Between a small robot's hip and its shin sits this link, see-through for students, with two parallel pins of 1.46 mm, the lift axis and the knee, 18.75 mm apart. Each pin has a 1 mm knurl under its head, which is pressed into one side of the link. At the lift axis it takes a 2.2 mm tongue that reaches 5.4 mm from that axis; at the knee, a shin 3 mm thick with a boss of 4.4 mm radius. It stands 30° above level and rises to 60°, and must stop at both ends on an upright face 2.2 mm inboard of the lift axis, held down with 13 N mm. A cord runs from the tongue up to the shin's mast. On one flank lies a metal plate with an M1.6 screw 8.9 mm from the lift axis and a rivet end, 1.2 mm wide, at 3.2 mm. Twelve are needed a year.

Twelve a year justify no mould, so the link is milled from clear polycarbonate, with a slot in each end. Milling leaves it matt, so it is vapour polished before the screw's hole is tapped.

The root is 4.6 mm wide with a 2.35 mm slot, which leaves 0.15 mm of float. The slot is 6.4 mm deep with 0.8 mm corners, so its flanks stay straight to 5.6 mm and the tongue never meets a corner. Its upper part runs out at 45°, to let the cord through; below that the link stays solid for the plate's screw.

The knee fork is 7 mm wide with a 3.3 mm slot, giving cheeks of 1.85 mm, and the slot's 5.4 mm depth clears the boss by 1 mm.

The stops are part of the outline. A heel bears on the upright face below the lift axis at 30°, and a spur meets it above the axis at 60°. A 1.5 mm hole clears the rivet's end, so the plate lies flat. The screw's hole is drilled 1.25 mm and tapped M1.6: a hole of the thread's full 1.6 mm would leave nothing to tap, and the screw would not hold.

The part in CadQuery (millimetres):

```python
"""Thigh, drawn level: the lift axis runs through the origin, and the knee lies toward +x."""

from math import atan2, cos, degrees, hypot, radians, sin
import cadquery as cq

THIGH = 18.75
THIGH_RISE = 30
LIFT = 30
FLOAT, KNEE_FLOAT = 0.15, 0.3  # end float; the knee's allows for the sheet that the shin is cut from
PIN_D = 1.5
TAP_D = 1.25  # drilled for the plate's screw, then tapped M1.6
EDGE, LEAD_IN, INSIDE_R = 0.3, 0.15, 1
SIDES = (1, -1)
LINK_W = 4.6
STOP_GAP = 2.2  # from the lift axis to the shoulder on which the thigh's heel and spur stop
TONGUE_W = 2.2  # runs in the thigh's slot
THIGH_H, FORK_W, FORK_H, FORK_START = 4.2, 7, 5.2, 10.6
ROOT_SLOT, ROOT_SLOT_R, KNEE_SLOT = 6.4, 0.8, 5.4  # depths from the lift axis and from the knee; the tongue runs between straight flanks only
RAMP_Z = -0.5  # from here the root slot runs out at 45 degrees, for the mast cord; the lug screw lies in the solid below
HEEL_TOP = 0.6  # the heel bears from this far below the lift axis, and the spur from this far above it
SPUR_TOP, SPUR_L = 1.7, 2  # the spur ends the lift
LUG_SCREW_X = 8.9
STUD_X, STUD_ROOM = 3.2, 1.5  # the plate's rivet, from the lift axis, and the hole that clears its end
SHIN_T = 3


def polar(radius, angle, centre=(0, 0)):
    return centre[0] + radius * cos(radians(angle)), centre[1] + radius * sin(radians(angle))


def turned(point, angle, centre=(0, 0)):
    """A point of a link that stands at that angle, with its origin at centre."""
    return polar(hypot(*point), degrees(atan2(point[1], point[0])) + angle, centre)


def both_faces(x, width):
    """The two mouths of a cross hole."""
    return [cq.Workplane(cq.Plane((x, side * width / 2, 0), (1, 0, 0), (0, side, 0))) for side in SIDES]


def root_body():
    """The thigh's narrow part, with the heel and the spur that stop on the hip link."""
    r = THIGH_H / 2
    heel = [turned(p, -THIGH_RISE) for p in ((0, -r), (-STOP_GAP, -r), (-STOP_GAP, -HEEL_TOP), (-r, 0))]
    spur = [turned(p, -THIGH_RISE - LIFT) for p in ((-r, 0), (-STOP_GAP, HEEL_TOP), (-STOP_GAP, SPUR_TOP))]
    return (
        cq.Workplane("XZ")
        .moveTo(0, -r)
        .threePointArc(polar(r, -90 - THIGH_RISE / 2), heel[0])
        .lineTo(*heel[1])
        .lineTo(*heel[2])
        .lineTo(*heel[3])
        .threePointArc(polar(r, 180 - THIGH_RISE - LIFT / 2), spur[0])
        .lineTo(*spur[1])
        .lineTo(*spur[2])
        .lineTo(SPUR_L, r)
        .lineTo(FORK_START, r)
        .lineTo(FORK_START, -r)
        .close()
        .extrude(LINK_W / 2, both=True)
        .edges("|Y")
        .edges(cq.selectors.NearestToPointSelector((heel[1][0], 0, heel[1][1])))
        .fillet(EDGE)
    )


def fork_body():
    bevel = (FORK_H - THIGH_H) / 2
    return (
        cq.Workplane("XZ")
        .moveTo(FORK_START, -THIGH_H / 2)
        .lineTo(FORK_START + bevel, -FORK_H / 2)
        .lineTo(THIGH, -FORK_H / 2)
        .threePointArc((THIGH + FORK_H / 2, 0), (THIGH, FORK_H / 2))
        .lineTo(FORK_START + bevel, FORK_H / 2)
        .lineTo(FORK_START, THIGH_H / 2)
        .close()
        .extrude(FORK_W / 2, both=True)
    )


root_slot, knee_slot = TONGUE_W + FLOAT, SHIN_T + KNEE_FLOAT
thigh = root_body().union(fork_body()).faces("<Y or >Y").edges().chamfer(EDGE)

thigh = thigh.cut(
    cq.Workplane("XY").box(2 * ROOT_SLOT, root_slot, 2 * FORK_H).edges("|Z").fillet(ROOT_SLOT_R)
)
thigh = thigh.cut(
    cq.Workplane("XY", origin=(THIGH, 0, 0))
    .box(2 * KNEE_SLOT, knee_slot, 2 * FORK_H)
    .edges("|Z")
    .fillet(INSIDE_R)
)

ramp = cq.Face.makeFromWires(
    cq.Workplane("XY", origin=(0, 0, RAMP_Z)).rect(2 * ROOT_SLOT, root_slot).val()
)
ramp = ramp.fillet2D(ROOT_SLOT_R, ramp.Vertices())
thigh = thigh.cut(cq.Workplane(obj=cq.Solid.extrudeLinear(ramp, cq.Vector(FORK_H, 0, FORK_H))))

for mouth in both_faces(0, LINK_W) + both_faces(THIGH, FORK_W):
    thigh = thigh.copyWorkplane(mouth).pushPoints([(0, 0)]).cskHole(PIN_D, PIN_D + 2 * LEAD_IN, 90)
thigh = thigh.copyWorkplane(both_faces(LUG_SCREW_X, LINK_W)[0]).pushPoints([(0, 0)]).hole(TAP_D)
thigh = thigh.copyWorkplane(both_faces(STUD_X, LINK_W)[0]).pushPoints([(0, 0)]).hole(STUD_ROOM)

result = thigh
```
